Design the screw cap for a disposable centrifuge tube. It is opened and closed with gloved fingers, at up to an estimated 400 N mm. Heights are from the tube's rim, with the cap closed.

- Tube neck: 18.6 × 2 thread, two starts, right hand, from 6.8 to 1.8 below the rim. Above the thread the neck is plain, 17.3 across.
- A soft cup-shaped liner, 18.4 across and 4.8 tall with a 0.5 radius on its top edge, must stay in the cap when it comes off. Its skirt has to be squeezed 0.6 on the rim.
- Tubes stand 24 mm apart in racks and rotors, and the caps must clear one another.
- The rotor's lid is 7.5 above the rim.
- Service is at 0 to 40 °C, with splashes of water and 70% ethanol.
- 500,000 caps a year.

The liner's squeeze fixes the ceiling: 4.8 − 0.6 puts it 4.2 above the rim. A top 1.1 thick ends at 5.3, under the lid.

A ring of 17.8 below the liner's seat overlaps the liner by 0.3 a side and keeps it in. The core's 18.4 end has to strip past that ring and the thread's crests, 17.5 across, which stretches the cap by up to 0.9/17.5, or 5%. HDPE takes that, so the cap is injection moulded in it, with an unscrewing core for the thread and a gate in the middle of the top.

The thread runs 0.6 further up than the neck's, so the liner stops the cap and not the thread's end. The mouth opens to 19.2 as a lead-in.

Outside, the cap is 21.5 across at the mouth, which leaves 2.5 between neighbours. Forty-eight ribs, 0.25 high, give gloved fingers a hold. They run along the mould's draw with 1 degree of draft and stand on a plain band 1 mm high.

The model, in CadQuery:

```python
"""Cap, modelled upright from its open end at 0; the closed tube's rim is at 7.2.

TUBE_L, THREAD_Z, LINER_Z, LENGTH and CAP_Z are heights from the tube's foot.
"""

from math import radians, tan
import cadquery as cq

TUBE_L = 117.5
THREAD_D = 18.6
THREAD_Z = 110.7
CAP_D, CAP_H, CAP_R, CAP_DRAFT, CAP_MOUTH = 21.5, 12.5, 2.2, 1, 19.2
BAND_H, RIBS, RIB_R, RIB_H, RIB_SET = 1, 48, 0.75, 0.3, 0.05  # the ribs stand on a plain band, just inside it
CAP_TOP, CEILING_R = 1.1, 0.5
RETAINER_D, RETAINER_H = 17.8, 0.3  # the ring that the liner snaps behind
LINER_D = 18.4
LINER_H = 4.8
LINER_SQUEEZE = 0.6  # its skirt seals on the tube's rim
LINER_Z = TUBE_L - LINER_SQUEEZE
LENGTH = LINER_Z + LINER_H + CAP_TOP
CAP_Z = LENGTH - CAP_H
CAP_THREAD_FROM, CAP_THREAD_TO = THREAD_Z - CAP_Z, LINER_Z - 2 * RETAINER_H - CAP_Z


def slope(angle):
    return tan(radians(angle))


def turned(points, radius):
    """Revolves a profile about Z, with its upper outer corner rounded."""
    profile = cq.Sketch().polygon(points + points[:1]).vertices(">XY").fillet(radius).reset()
    return cq.Workplane("XZ").placeSketch(profile).revolve(360, (0, 0, 0), (0, 1, 0))


ceiling, liner = CAP_H - CAP_TOP, LINER_Z - CAP_Z
outside = lambda z: CAP_D / 2 - z * slope(CAP_DRAFT)

rib_foot = cq.Workplane("XY", origin=(outside(BAND_H) - RIB_SET - RIB_R, 0, BAND_H)).circle(RIB_R).val()
rib = cq.Solid.extrudeLinear(rib_foot, [], cq.Vector(-slope(CAP_DRAFT), 0, 1) * CAP_H)
ribs = cq.Workplane("XY").polarArray(0, 180 / RIBS, 360, RIBS).eachpoint(lambda loc: rib.moved(loc))

# rounds the top edge across the ribs
crown = turned([(0, 0), (outside(0), 0), (outside(CAP_H), CAP_H), (0, CAP_H)], CAP_R)
band = cq.Workplane(obj=cq.Solid.makeCone(outside(0), outside(BAND_H), BAND_H))

# lead-in, thread, retaining ring, liner's seat
bore = turned(
    [
        (0, 0),
        (CAP_MOUTH / 2, 0),
        (THREAD_D / 2, CAP_THREAD_FROM),
        (THREAD_D / 2, CAP_THREAD_TO),
        (RETAINER_D / 2, liner - RETAINER_H),
        (RETAINER_D / 2, liner - RETAINER_H / 3),
        (LINER_D / 2, liner),
        (LINER_D / 2, ceiling),
        (0, ceiling),
    ],
    CEILING_R,
)

cap = (
    cq.Workplane(obj=cq.Solid.makeCone(outside(0) - RIB_H, outside(CAP_H) - RIB_H, CAP_H))
    .union(ribs)
    .intersect(crown)
    .union(band)
    .cut(bore)
)

result = cap
```
